Please draw the panel that closes a van's tail below the cargo box and carries its rear equipment; 200 a year.

Positions are x to the van's left and z from the floor. The side panels' inner faces are at x = ±491, the box's wall begins at z = 600, and a bumper plate's top is at z = 232. Two frame beams behind it take 4.8 mm screws at x = ±330, z = 252 and 570.

Equipment with M22 threads: tail lamps (±370, 500), reversing lamp (0, 515), key switch (380, 380), isolator (380, 310), release locks (±170, 310). The charging inlet, M50, is at (-380, 380). Probes with 21.8 mm bodies are at (±216, 400). The number plate's M4 screws are at (±80, 460).

The panel's outside stands 4 mm behind the beams. It gets rain, sun and daily plugging in.

Everything behind and beside this panel is flat, so it stays a flat sheet: 4 mm ABS, CNC-routed and painted. A laser would melt the edges and give off hydrogen cyanide. The 4 mm sheet fills the space between the beams and the body's rear face, and needs no tool for 200 a year.

It measures 976 x 365 mm. That leaves 3 mm to each side panel and a 3 mm seam under the box.

The sides need that room in the sun. ABS outgrows the steel frame by about 0.08 mm per metre and kelvin, so 40 K of warming adds 1.6 mm at each side, and 2.1 mm between the left and right screws. With 1 mm at each side and round 5.5 mm holes, which give only 0.7 mm between the screws, the sheet would jam against the side panels and bow. So the two lower screw holes are level slots, 5.5 x 8 mm, which give 3.2 mm. The sheet stands on the bumper plate, so the same warming lifts it 1.1 mm at the upper screws, where a 5.5 mm hole would give 0.35 mm: those two holes are 9 mm, with 15 mm washers under the heads. They give 2.1 mm every way, and lift and sideways growth together take 1.5 mm. All four screws must be centred and only snug.

All openings come from the same cut, so their positions don't depend on a drill jig. M22 equipment gets 22.5 mm holes and the inlet 50.5 mm, half a millimetre over the thread; ring nuts clamp the sheet from behind. The probes have 22 mm holes and the number plate 4.5 mm.

The two slots and the two 9 mm holes take the frame screws. They sit near the top and bottom edges, where the beams back the sheet, so a push on the charging plug is carried between two supported edges.

CAD program (build123d, mm):

```python
"""Rear valance. x across, y up, z forward from its outside"""

from build123d import *

BOX_HALF = 495
SEAM = 3  # gap between body panels
WALL = 4
PROBE_HOLE = 22
PLATE_SCREWS = ((-80, 40), (80, 40))
VALANCE_Z = 232
TAIL_LAMPS, TAIL_PROBES, CHARGE_SOCKET, KEY_SWITCH = [(s * 370, 500) for s in (1, -1)], [(s * 216, 400) for s in (1, -1)], (-380, 380), (380, 380)
VALANCE_SCREW_X, TAIL_PLATE_Z, REVERSING_LAMP, PANEL_THREAD, INLET_THREAD = 330, 420, (0, 515), 22, 50
ISOLATOR, RELEASE_LOCKS = (380, 310), [(s * 170, 310) for s in (1, -1)]  # the locks free the parking brake and the drawer
TUBE = 40
RAIL_Z = 530
BEAM_Z = RAIL_Z + TUBE
TAIL_BEAM_Z = VALANCE_Z + TUBE / 2
BOX_FOOT_Z = 600


def block(x0, x1, y0, y1, z0, z1):
    return Solid.make_box(x1 - x0, y1 - y0, z1 - z0, Plane((x0, y0, z0)))


def rod(d, start, way, length):
    return Solid.make_cylinder(d / 2, length, Plane(start, z_dir=way))


def holes(d, spots, plane=Plane.XY, z0=-1, z1=30):
    return [rod(d, plane.from_local_coords((x, y, z0)), plane.z_dir, z1 - z0) for x, y in spots]


half = BOX_HALF - WALL - SEAM  # the sheet grows 1.6 at each side in the sun
with BuildPart() as valance:
    add(block(-half, half, VALANCE_Z, BOX_FOOT_Z - SEAM, 0, WALL))
    with BuildSketch():  # level slots for the lower frame screws: the sheet grows sideways
        with Locations(*[(s * VALANCE_SCREW_X, TAIL_BEAM_Z) for s in (1, -1)]):
            SlotOverall(8, 5.5)
    extrude(amount=WALL, mode=Mode.SUBTRACT)
    add(holes(9, [(s * VALANCE_SCREW_X, BEAM_Z) for s in (1, -1)]), mode=Mode.SUBTRACT)  # under 15 mm washers: here it grows upward too
    add(holes(PROBE_HOLE, TAIL_PROBES) + holes(PANEL_THREAD + 0.5, [*TAIL_LAMPS, REVERSING_LAMP, KEY_SWITCH, ISOLATOR, *RELEASE_LOCKS]) + holes(INLET_THREAD + 0.5, [CHARGE_SOCKET]), mode=Mode.SUBTRACT)
    add(holes(4.5, [(x, TAIL_PLATE_Z + z) for x, z in PLATE_SCREWS]), mode=Mode.SUBTRACT)

result = valance.part
```
